Plates on our liquid handler stand on raised platforms, each on four legs. Please design the leg.

Datum is the upper face of the platform's 6 mm base plate. The top's underside must lie 146 mm above it. Leg centres are at ±67 and ±44 mm. The top has an M5 thread, 9.5 mm deep, over each leg. The base lies flat on the deck, so nothing may stand out below it; it can be drilled and countersunk.

When tips are pushed on over one end of a box, a leg takes up to 140 N downwards. If the gripper hits the top, the machine's drives can push with 250 N sideways, shared by four legs; the top should then move less than 1 mm. Expect splashes of water and reagents. There are nine platforms in a machine, so we need 7,200 legs a year.

Sideways stiffness sets the diameter. Each leg takes 63 N, and with both ends held square a 10 mm aluminium bar gives 63 × 146³/(12 × 69,000 × 491) = 0.48 mm. An 8 mm bar would give 1.2, which is too much. The 140 N downwards is only 2.4 MPa on the upper shoulder.

I turn both ends on drawn bar in a collet, so the diameter needs no machining, and anodise it black against splashes. The length between shoulders is 146 mm, and the four legs of a platform must match or it rocks.

The upper end is an M5 stud 8 mm long, which stays clear of the thread's end. A relief 3.8 mm across and 1.5 wide lets the shoulder seat fully. The lower end has an M4 thread 8 mm deep, for a countersunk screw that stays flush under the base.

The part in FreeCAD (millimetres):

```python
"""Stand leg."""

import FreeCAD as App
import Part
from FreeCAD import Vector

LEG = 146
LEG_D = 10
LEG_STUD = 8
LEG_THREAD = 8
RELIEF = (3.8, 1.5)
METRIC = {2: (0.4, 2.4, 3.8, 3.5, 1.5), 2.5: (0.45, 2.9, 4.5, 4.7, 2), 3: (0.5, 3.4, 5.5, 5.7, 2.5), 4: (0.7, 4.5, 7, 7.6, 3),
          5: (0.8, 5.5, 8.5, 9.5, 4), 6: (1, 6.6, 10, 10.5, 5), 10: (1.5, 11, 16, 17.5, 8)}
UP = Vector(0, 0, 1)


def drill(body, point, way, d, depth):
    return body.cut(Part.makeCylinder(d / 2, depth, point, way))


def tapped(body, point, way, d, depth, pitch=None):
    """A thread, and its core hole two pitches deeper."""
    pitch = pitch or METRIC[d][0]
    body = drill(body, point, way, d, depth)
    return drill(body, point, way, round(d - pitch, 2 if d < 3 else 1), depth + 2 * pitch)


def turned(profile):
    """A body of revolution about z, from (diameter, z) corners."""
    points = [Vector(d / 2, 0, z) for d, z in profile]
    face = Part.Face(Part.makePolygon(points + points[:1]))
    return face.revolve(Vector(0, 0, 0), UP, 360)


def stud_profile(shoulder, length):
    """An M5 stud with its relief and chamfer."""
    floor, width = RELIEF
    return [(floor, shoulder), (floor, shoulder + width), (5, shoulder + width), (5, shoulder + length - 0.6), (floor, shoulder + length)]


def make_stand_leg():
    leg = turned([(0, 0), (LEG_D, 0), (LEG_D, LEG), *stud_profile(LEG, LEG_STUD), (0, LEG + LEG_STUD)])
    return tapped(leg, Vector(0, 0, 0), UP, 4, LEG_THREAD)


result = make_stand_leg()
Part.show(result)
```
